The front end of a port vehicle has a housing whose left side wall carries the charging socket. Design that wall; 60 a year.

Datum: the wall's front edge, and the ground.

- It is held along its front edge, from 485 to 1,979 mm up, and along its top. The rear edge, 1,263 mm back, and the bottom are free.
- A steel angle is welded to the inside along the rear edge and reaches 280 mm forward. It backs three recesses, for which the wall needs openings of 78 × 160 mm, centred 1,051 mm back and 955, 1,228 and 1,501 mm up.
- The socket's funnel needs an opening of 496 × 476 mm, centred 581 mm back and 1,450 mm up.
- The socket's 6 mm flange lies against the inside. It has holes for four M10 × 20 bolts, on 550 × 400 mm, put in from inside.
- A charging station pushes its plug in with up to 2 kN. The socket should give way by no more than 2 mm.
- Nothing may stick out on the outside. Rain and salt.

Stiffness decides the thickness. If I count on the front edge alone, 2 kN at 581 mm bends 15.9 mm plate by about 1.3 mm. A 6.35 mm plate would give way by about 20 mm, and the plug would lose its line.

The thick plate also solves the fixing. The four M10 holes are tapped straight through it. The bolts pass the 6 mm flange and have 14 mm of thread, which ends inside the plate, so nothing sticks out and there are no nuts.

S235 is ample at such low stress. The outline and the funnel's opening with 30 mm corners are laser-cut; the four bolt holes are drilled and tapped afterwards. At the rear the lower edge is raised to 675 mm, and three oblong openings of 78 × 160 mm stand in a column near the free edge.

CAD program (CadQuery, mm):

```python
"""Socket plate. x = 0 is the housing's nose, 730 in front of the wall's front edge, and +x is forward; z = 0 is the ground."""

import cadquery as cq

T6 = 6.35
T16 = 15.88
NOSE_X = 7143
CORNER_X = 6413
HOUSING_X = 5150
HOUSING_TOP = 1985
HOUSING_LOW = 485
WALL_TOP = HOUSING_TOP - T6
DIMPLE_X, DIMPLE_Z, DIMPLE_STEP = 5362, 955, 273
SKIRT_Z = 675
FUNNEL_AT, FUNNEL, FUNNEL_BOLTS = (5832, 1450), (496, 476), (550, 400)


def at_nose(points):
    return [(p[0] - NOSE_X, *p[1:]) for p in points]


def side_plate(foot):
    """The face at y = 0, the metal toward -y."""
    corners = [(HOUSING_X, WALL_TOP), (HOUSING_X, SKIRT_Z), (5420, SKIRT_Z), foot, (CORNER_X, HOUSING_LOW), (CORNER_X, WALL_TOP)]
    dimples = (
        cq.Workplane("XZ")
        .pushPoints(at_nose([(DIMPLE_X, DIMPLE_Z + k * DIMPLE_STEP) for k in range(3)]))
        .rect(78, 160)
        .extrude(T16)
        .edges("|Y")
        .fillet(38)
    )
    return (
        cq.Workplane("XZ")
        .polyline(at_nose(corners))
        .close()
        .extrude(T16)
        .edges("|Y")
        .filter(lambda e: abs(e.Center().z - SKIRT_Z) < 1)
        .fillet(20)
        .edges(cq.selectors.NearestToPointSelector((foot[0] - NOSE_X, -T16 / 2, foot[1])))
        .fillet(50)
        .cut(dimples)
    )


at = at_nose([FUNNEL_AT])[0]
funnel_plane = cq.Workplane("XZ", origin=(at[0], 0, at[1]))

funnel = funnel_plane.rect(*FUNNEL).extrude(T16).edges("|Y").fillet(30)
bolts = cq.Workplane("XZ", origin=(at[0], 0, at[1])).rarray(*FUNNEL_BOLTS, 2, 2).circle(10 / 2).extrude(T16)

result = side_plate((5535, HOUSING_LOW)).cut(funnel).cut(bolts)
```
